A laser cutting machine has a gantry that runs along its table. This member carries the gantry's rail on the far side.

Datum: front end, underside, face toward the table (x rearward, y outward, z up; mm).
- Stands on five welded posts, 150 wide, at x 75, 930, 2000, 3070 and 3825. End plates are welded on at x 0 and 4183, each with an M6 hole through it into the tube at y 75, z 125.
- Bars for rail and rack are welded on at z 250, from y 70 to 150.
- Sheet support: M8 screws in the face y 0, at z 176, x 310, 910, 1380, 1980, 2450 and 3050.
- Limit switches on top: M3 screws at y 58, x 307, 327, 3803 and 3823.
- Valve blocks on the face y 150: M4 screws at x 3955 and 4095, z 87 and 173.
- Rolling load 1.5 kN, sheet load 1.7 kN. Sag between posts under the rolling load below 0.02 mm.
- Everything screwed to it is fitted from outside, after welding.
- 200 a year.

The posts, the rail bars and the valve blocks' face set an outline of 150 x 250 mm, which is a stock hollow section. Sawing it to 4183 mm is the only forming it needs. A closed tube also resists the twist from a rail that lies 15 mm off its middle.

The longest span between posts is 1070 mm. With a 10 mm wall the section has about 60e6 mm⁴, so 1.5 kN sags it 1500 x 1070³ / (48 x 210,000 x 60e6) = 0.003 mm.

The wall also has to hold threads, since no nut can be placed inside. Ten millimetres gives an M8 thread eight turns. All fourteen holes, six M8, four M3 and four M4, are tapped straight through one wall. They are drilled on the finished weldment, so that welding cannot shift them. Until then only the M6 holes in the end plates vent the tube. Those must be tapped before the plates are welded on, and stay open while the frame is welded and stress relieved, or hot air is trapped inside and blows out through the last weld. The tube is S235, which welds to the rest of the frame without special care, and is painted with it.

CAD program (build123d, mm):

```python
"""Far girder. The origin is in the middle of the section at the front end: 75 outward of the brief's datum and 125 above it.
Places are first given on the whole machine, where the brief's datum is at x 205, y 860, z 430."""

import math
from dataclasses import dataclass, replace
from build123d import *

UP = (0, 0, 1)
FRONT = (-1, 0, 0)
NEAR = (0, -1, 0)
FAR = (0, 1, 0)
BOTH = (-1, 1)
CUT = Mode.SUBTRACT
SKIN = 2  # sheet of most covers
LENGTH = 4400
GLAND_Z = 148
GLANDS = {"mains": (220, GLAND_Z), "laser control": (-300, GLAND_Z), "interlock": (550, GLAND_Z), "fibre": (1056, 185),
          "water in": (1086, 250), "water out": (1036, 250), "nitrogen": (1086, 430), "oxygen": (1086, 470), "air": (1036, 560)}
TUBE = 150
GIRDER_H = 250
GIRDER_WALL = 10
HEADER_H = 200
PIT_HALF = 860
SIDE_Y, OUTER_Y = PIT_HALF + TUBE / 2, PIT_HALF + TUBE
SILL_Z = 130
GIRDER_Z = SILL_Z + 2 * TUBE
GIRDER_TOP, HEADER_TOP = GIRDER_Z + GIRDER_H, GIRDER_Z + HEADER_H
BAY = 1070
STATIONS = [280 + BAY * k for k in range(4)] + [4030]
BAYS = [x + BAY / 2 for x in STATIONS[:3]]
END_T = 10
FRAME_X = (STATIONS[0] - TUBE / 2, LENGTH - SKIN - END_T)
COMB_T = 4
GANTRY_X = 1845
NOZZLE_X = -220  # from the middle of the beam, as all x on the gantry
Y_TRAVEL = 3050
WORK_X = 400
Y_RANGE = (WORK_X - GANTRY_X - NOZZLE_X, WORK_X - GANTRY_X - NOZZLE_X + Y_TRAVEL)
SWITCH, SWITCH_GAP = (34, 18, 18), 2  # it senses steel that passes its -y face
Y_TRIP = 20
SADDLE_X = (-113, 363)
SADDLE_Y = (913, 1098)
WIPER_T = 5
GUARD_T = 6
GUARD_Y = SADDLE_Y[0] - GUARD_T
Y_SWITCH_Y = GUARD_Y + SWITCH_GAP + SWITCH[1] / 2
VALVE_BLOCKS = {"Gas valve block": ((130, 70, 80), 4160), "Air valve block": ((90, 70, 80), 4300)}  # width, height, depth; place (x) outside the far girder
PITCH = {3: 0.5, 4: 0.7, 5: 0.8, 6: 1, 8: 1.25, 10: 1.5, 24: 3}
CAP = "ISO4762"
BUTTON = "ISO7380"
SUNK = "ISO10642"
SCREW_KINDS = {CAP: "Cap", BUTTON: "Button", SUNK: "Countersunk"}


@dataclass(frozen=True)
class Screws:
    """A pattern of like screws. Each seat is under a head, its z toward the head; grip is from there to the tapped face.
    Screws and dowels on rails, racks and all that moves are set in threadlocker."""
    norm: str
    d: int
    length: int
    grip: float
    seats: tuple

    def on(self, *frames):
        return replace(self, seats=tuple(frame * seat for frame in frames for seat in self.seats))

    def seen_from(self, frame):
        return self.on(frame.inverse())

    @property
    def name(self):
        return f"{SCREW_KINDS[self.norm]} screw M{self.d}x{self.length}"


def facing(point, way, across=None):
    return Plane(point, x_dir=across, z_dir=way).location


def screws(norm, d, length, grip, way, points):
    return Screws(norm, d, length, grip, tuple(facing(p, way) for p in points))


def mirrored(norm, d, length, grip, way, points):
    """A pattern on the far side, and its mirror image on the near side."""
    return Screws(norm, d, length, grip, tuple(facing((x, s * y, z), (way[0], s * way[1], way[2])) for s in BOTH for x, y, z in points))


def row(count, pitch):
    return [(k - (count - 1) / 2) * pitch for k in range(count)]


GIRDERS = [Pos(FRAME_X[0], s * SIDE_Y, GIRDER_Z + GIRDER_H / 2) for s in BOTH]
VALVE_PLACES = {name: facing((x, OUTER_Y, GLANDS["air"][1]), FAR, FRONT) for name, (_, x) in VALVE_BLOCKS.items()}
WIPER_FACES = (GANTRY_X + SADDLE_X[0] - WIPER_T, GANTRY_X + SADDLE_X[1] + WIPER_T)
Y_ENDS = [x + travel for x, travel in zip(WIPER_FACES, Y_RANGE)]
Y_SWITCHES = [Pos(x - e * Y_TRIP, Y_SWITCH_Y, GIRDER_TOP) for x, e in zip(Y_ENDS, BOTH)]
WALL_SCREW_Z = HEADER_TOP - 24
COMB_HOLE_X = [x + d for x in BAYS for d in (-300, 300)]
SIDE_COMB_SCREWS = mirrored(CAP, 8, 12, COMB_T, NEAR, [(x, PIT_HALF - COMB_T, WALL_SCREW_Z) for x in COMB_HOLE_X])


def ear_screws(size, length=8):
    return screws(BUTTON, 4, length, 3, UP, [(0, y, 3) for y in row(2, size[1] + 16)])


SWITCH_SCREWS = screws(CAP, 3, 20, 14, UP, [(x, 0, 14) for x in row(2, 20)])
VALVE_SCREWS = [ear_screws(size, 12).on(VALVE_PLACES[name]) for name, (size, _) in VALVE_BLOCKS.items()]


def rod(d, z0, z1, at=(Location(),), mode=Mode.ADD):
    """A cylinder along the z of each place."""
    with Locations(*(place * Pos(0, 0, (z0 + z1) / 2) for place in at)):
        Cylinder(d / 2, abs(z1 - z0), mode=mode)


def bore(d, z0, z1, at=(Location(),)):
    rod(d, z0, z1, at, CUT)


def turned(points, mode=Mode.ADD):
    """A profile (r, z) revolved about z."""
    with BuildSketch(Plane.XZ) as sketch:
        Polygon(*points, align=None)
    revolve(sketch.sketch, Axis.Z, mode=mode)


def box_tube(plane, width, height, wall, length):
    """Cold-formed hollow section to EN 10219."""
    with BuildSketch(plane) as sketch:
        RectangleRounded(width, height, 2 * wall)
        RectangleRounded(width - 2 * wall, height - 2 * wall, wall, mode=CUT)
    extrude(sketch.sketch, amount=length)


def tap_drill(d):
    return round(d - PITCH[d], 1)


def thread_depth(pattern):
    return math.ceil(pattern.length - pattern.grip + 1.5 * PITCH[pattern.d])


def tapped(*patterns, through=0):
    """Tapped holes: through a wall of that thickness, or blind with the tap drill running on."""
    for p in patterns:
        if through:
            bore(p.d, 0.5 - p.grip, -p.grip - through, p.seats)
            continue
        core, end = tap_drill(p.d) / 2, -p.grip - thread_depth(p)
        floor = end - 2 * PITCH[p.d]
        with BuildPart(mode=Mode.PRIVATE) as hole:
            turned([(0, -p.grip), (p.d / 2, -p.grip), (p.d / 2, end), (core, end), (core, floor), (0, floor - core / math.tan(math.radians(59)))])
        with Locations(*p.seats):
            add(hole.part, mode=CUT)


FRAME_L = FRAME_X[1] - FRAME_X[0]
place = GIRDERS[1]

with BuildPart() as tube:
    box_tube(Plane.YZ, TUBE, GIRDER_H, GIRDER_WALL, FRAME_L)
    for pattern in (SIDE_COMB_SCREWS, SWITCH_SCREWS.on(*Y_SWITCHES), *VALVE_SCREWS):
        tapped(pattern.seen_from(place), through=GIRDER_WALL)

result = tube.part
```
